A guide roller turns between two steel walls 84 mm apart, on an M10 bolt with a plain shank. This part keeps the roller central: one sits at each end, between the wall and the inner ring of a 6200 bearing (bore 10 mm, ring 16.4 mm across), whose outer face lies 30 mm from the roller's middle. A retaining ring with a 26 mm opening surrounds it. The bolt passes each wall in a slot of 13.5 x 10.5 mm, and its nut clamps the stack with about 5 kN. The roller with both of these parts is pushed in sideways between the finished walls, so it needs a little play. 3,200 are needed a year, for dry and dusty air.

Half the gap is 42 mm and the bearing ends at 30 mm, which leaves 12 mm. I make the sleeve 11.8 mm long, so the stack slides in with 0.2 mm of play a side, and the nut then draws the walls in. The outer edge of one end has a 0.5 mm chamfer. It goes toward the wall and leads the stack in.

The outside diameter is 15 mm. That touches only the bearing's inner ring, stays well inside the retaining ring, and its chamfered end still bears on the wall by 1.7 mm along both long sides of the slot. The 10.2 mm bore slips over the shank. Round the slot 36 mm² of that end touch the wall, so 5 kN presses there with 140 MPa.

At 3,200 a year this is bar work on the lathe, so I take free-cutting steel, tumble off the burrs and zinc plate it.

The model, in CadQuery:

```python
"""Short spacer."""

import cadquery as cq

CAGE_HALF = 42
BEARING_SPAN = 60
SPACER_D = 15
SPACER_BORE = 10.2
STACK_PLAY = 0.2
SPACER_LEAD = 0.5
SHORT_SPACER = CAGE_HALF - STACK_PLAY - BEARING_SPAN / 2

result = (
    cq.Workplane("XY")
    .circle(SPACER_D / 2)
    .extrude(SHORT_SPACER)
    .faces(">Z")
    .edges()
    .chamfer(SPACER_LEAD)
    .faces(">Z")
    .workplane()
    .hole(SPACER_BORE)
)
```
